Four legs carry a spraying drone of 30 kg on two skids. Each leans 15° outwards. Distances run up the leg's axis from the skid's axis.
- Foot fitting: two halves clamp round a 20 mm diameter, from 8.5 to 44 mm.
- Clamps for the tank and battery tray: 20.1 mm bore, 14 mm high, centred at 350 and 404 mm. They slide on from the end and may be set anywhere near there.
- Top socket: 20.1 mm bore from 454 mm to its floor at 487 mm, with an M3 bolt straight through, fore and aft, at 468 mm.
- Hard landing: 400 N straight up at the skid. Nothing may stay bent.
- Depots replace it with hand tools.
- Yearly need: 400.

With the leg leaning 15°, a 400 N landing pushes 386 N along it and 104 N across. The clamps help to steady it, but I size it as if they didn't: 104 N × 0.454 m = 47 N m at the socket's mouth.

Every neighbour grips a 20 mm round, so a drawn tube needs no work but a saw cut and a drill. With a 1 mm wall it sees 175 MPa from the bending and 6 MPa from the push along it, 181 MPa in all. 6061-T6 yields at about 275 MPa, which leaves room for the fore-and-aft bending that the skid adds.

The length is 479 mm, from the seat in the foot fitting to the socket's floor. One 3.4 mm hole goes through both walls, 460 mm from the foot, for the M3 bolt. It lies inside the socket, clear of the most bent section. The outside stays plain, so the clamps slide on and can be set to the tank.

CAD program (build123d, mm):

```python
"""Leg. z runs up its axis from its lower end, which lies 8.5 mm above the skid's axis; y is fore and aft."""

from functools import cache
from math import cos, radians
from build123d import *

CLEAR = {3: 3.4, 4: 4.5, 5: 5.5}
LOWER_Z = 504
GRIP_D = 34
SKID_Z = GRIP_D / 2
LEG_D = 20
LEG_SPLAY = 15
LEG_WALL = 1
LEG_RUN = (LOWER_Z - SKID_Z) / cos(radians(LEG_SPLAY))  # skid axis to lower plate, along the leg
SOCKET_SEAT = 17
LEG_BOLT = 36
TEE_SEAT = 8.5
LEG_LEN = LEG_RUN - SOCKET_SEAT - TEE_SEAT


def tube(outside, bore, length):
    with BuildPart() as p:
        with BuildSketch():
            Circle(outside / 2)
            Circle(bore / 2, mode=Mode.SUBTRACT)
        extrude(amount=length)
    return p.part


def cross_hole(outside, z, d=CLEAR[3]):
    """Along y through both walls of a tube, for an M3 bolt."""
    with BuildPart() as p:
        with Locations((0, 0, z)):
            Cylinder(d / 2, outside + 2, rotation=(90, 0, 0))
    return p.part


@cache
def make_leg():
    with BuildPart() as p:
        add(tube(LEG_D, LEG_D - 2 * LEG_WALL, LEG_LEN))
        add(cross_hole(LEG_D, LEG_RUN - TEE_SEAT - LEG_BOLT), mode=Mode.SUBTRACT)
    return p.part


result = make_leg()
```
